This is the last turning piece of a robot's wrist: tools bolt under it, a bearing carries it and a gear cup drives it.

Heights are from the tool face, upward:
- Tool face to ISO 9409-1-50-4-M6.
- Bearing: inner ring 35 mm bore and 66 mm outside, lower face at 22 mm, eight M4 threads right through it on a 45 mm circle. The outer ring stands still.
- Gear cup: boss 32 mm outside, 16 mm bore and 4.3 mm thick, its underside at 40.7 mm, on a 0.15 mm friction shim; eight M3 screws on a 24 mm circle.
- A lip seal for a 70 mm shaft runs from 11 to 21 mm; grease above it.
- Loads: 200 N held 138 mm off the axis, and 56 N m of torque.
- An 8 mm key sets the zero at the rim.
- Yearly: 300.

One turned piece joins all three interfaces on one axis, which keeps the tool running true. The rim is 63 mm across for the standard, with a 31.5 mm recess 6 mm deep, four M6 threads and a 6 mm dowel hole. Above 8 mm it widens to 70 mm as the seal's land, hardened and ground against wear.

The last 0.5 mm before the bearing steps in to 60 mm, so the flange touches only the inner ring. A 34.98 mm pilot centres that ring, with an O-ring groove to keep the grease in. Above it a 32 mm hub with a short 15.98 mm spigot seats the gear cup.

Eight M4 screws come up from the tool face, their heads sunk 5 mm so that tools lie flat. They join the flange to the bearing, so they carry the tilt and not the torque: 200 N at 138 mm is 27.6 N m, which with the load's own pull puts about 330 N on the worst one. They go in with thread locker, which seals the ring's open threads against the grease. The 56 N m comes in through the gear cup's eight M3 screws, 12 mm from the axis: about 580 N each, held by friction. Class 12.9 screws clamp with some 3.5 kN each, so the joint needs a friction of 0.17; bare steel could slip there, and the diamond-coated friction shim holds. C45 suits both the threads and the induction-hardened land. An 8 mm notch in the rim takes the key.

CAD program (CadQuery, mm):

```python
"""Tool flange."""

import math
import cadquery as cq

FLANGE_DROP = 120
MARK_W, MARK_DEPTH = 8, 5  # zero mark: one key fits this notch and the one in the wrist's housing when the flange's axis is at zero
SLIP = 0.02
SPLINE_Z, CROSSED_Z, FLANGE_D, FLANGE_RIM = -58, -98, 63, 8
CROSSED_BEARING = (35, 95, 15)
FLANGE_SEAL = (70, 95, 10)
CUP_DEPTH = 21.3
GROOVE_DEEP = 1.6
GROOVE_W = 2.7
SHIM_T = 0.15
PITCH = {3: 0.5, 4: 0.7, 5: 0.8, 6: 1, 8: 1.25, 10: 1.5, 12: 1.75, 16: 2}


def polar(radius, angle, about=(0, 0)):
    return about[0] + radius * math.cos(math.radians(angle)), about[1] + radius * math.sin(math.radians(angle))


def circle(d, count, first=0):
    return [polar(d / 2, first + 360 * k / count) for k in range(count)]


CROSSED_INNER = circle(45, 8, 22.5)
CUP_SCREWS = circle(24, 8)
TOOL_SCREWS, TOOL_DOWEL, TOOL_PILOT, TOOL_RECESS = circle(50, 4, 45), [(25, 0)], 31.5, 6  # ISO 9409-1-50-4-M6
FLANGE_HUB_H = FLANGE_DROP + SPLINE_Z - CUP_DEPTH - SHIM_T
FLANGE_FACE = cq.Plane(origin=(0, 0, 0), xDir=(1, 0, 0), normal=(0, 0, -1))
HUB_FACE = cq.Plane(origin=(0, 0, FLANGE_HUB_H), xDir=(1, 0, 0), normal=(0, 0, 1))


def ring_groove(d, z, play=SLIP):
    """An O-ring's groove in a pilot, with its middle at z."""
    return [(d - play, z - GROOVE_W / 2), (d - 2 * GROOVE_DEEP, z - GROOVE_W / 2), (d - 2 * GROOVE_DEEP, z + GROOVE_W / 2), (d - play, z + GROOVE_W / 2)]


FLANGE_RING_Z = 29
FLANGE_T = FLANGE_DROP + CROSSED_Z
TOOL_FLANGE = [(TOOL_PILOT, 0, 0.5), (FLANGE_D, 0, 0.5), (FLANGE_D, FLANGE_RIM), (FLANGE_SEAL[0], FLANGE_RIM, 1.5), (FLANGE_SEAL[0], FLANGE_T - 0.5, 0.3),
               (60, FLANGE_T - 0.5), (60, FLANGE_T), (CROSSED_BEARING[0] - SLIP, FLANGE_T), *ring_groove(CROSSED_BEARING[0], FLANGE_RING_Z), (CROSSED_BEARING[0] - SLIP, FLANGE_T + 14, 0.5),
               (32, FLANGE_T + 14), (32, FLANGE_HUB_H), (16 - SLIP, FLANGE_HUB_H), (16 - SLIP, FLANGE_HUB_H + 4, 0.5), (0, FLANGE_HUB_H + 4), (0, TOOL_RECESS), (TOOL_PILOT, TOOL_RECESS)]


def turned(profile):
    """A solid of revolution about Z, through (diameter, z)."""
    return cq.Workplane("XZ").polyline([(d / 2, z) for d, z in profile]).close().revolve(360, (0, 0, 0), (0, 1, 0))


def broken(profile):
    """A turned profile with its chamfers drawn out."""
    points = []
    for before, (d, z, *edge), after in zip(profile[-1:] + profile, profile, profile[1:] + profile[:1]):
        if edge:
            for p in (before, after):
                points.append((d + 2 * edge[0] * ((p[0] > d) - (p[0] < d)), z + edge[0] * ((p[1] > z) - (p[1] < z))))
        else:
            points.append((d, z))
    return points


def drilled(plane, spots, d, depth, core, deep, tip):
    """Cutters for blind holes: d to depth, then the drill's core to deep and its tip."""
    drill = turned([(0, -deep - tip), (core, -deep), (core, -depth), (d, -depth), (d, 1), (0, 1)]).val()
    return cq.Workplane(plane).pushPoints(spots).eachpoint(lambda loc: drill.moved(loc))


def tapped(plane, spots, d, depth):
    """Cutters for blind tapped holes."""
    core = round(d - PITCH[d] + 0.01, 1)
    return drilled(plane, spots, d, depth, core, depth + 2.5 * PITCH[d], 0.18 * core)


def reamed(plane, spots, d, depth):
    """Cutters for blind reamed holes."""
    return drilled(plane, spots, d, depth, d - 0.2, depth + 1, 0.18 * d)


# a radial notch in the flange's face
zero_mark = (
    cq.Workplane(FLANGE_FACE)
    .workplane(offset=-MARK_DEPTH)
    .center(0, FLANGE_D / 2)
    .rect(MARK_W, 10)
    .extrude(MARK_DEPTH + 1)
    .edges("|Z")
    .fillet(3)
)

result = (
    turned(broken(TOOL_FLANGE))
    .copyWorkplane(cq.Workplane(FLANGE_FACE))
    .pushPoints(CROSSED_INNER)
    .cboreHole(4.5, 7.5, 5)
    .cut(tapped(FLANGE_FACE, TOOL_SCREWS, 6, 12))
    .cut(reamed(FLANGE_FACE, TOOL_DOWEL, 6, 11))
    .cut(zero_mark)
    .cut(tapped(HUB_FACE, CUP_SCREWS, 3, 10))
)
```
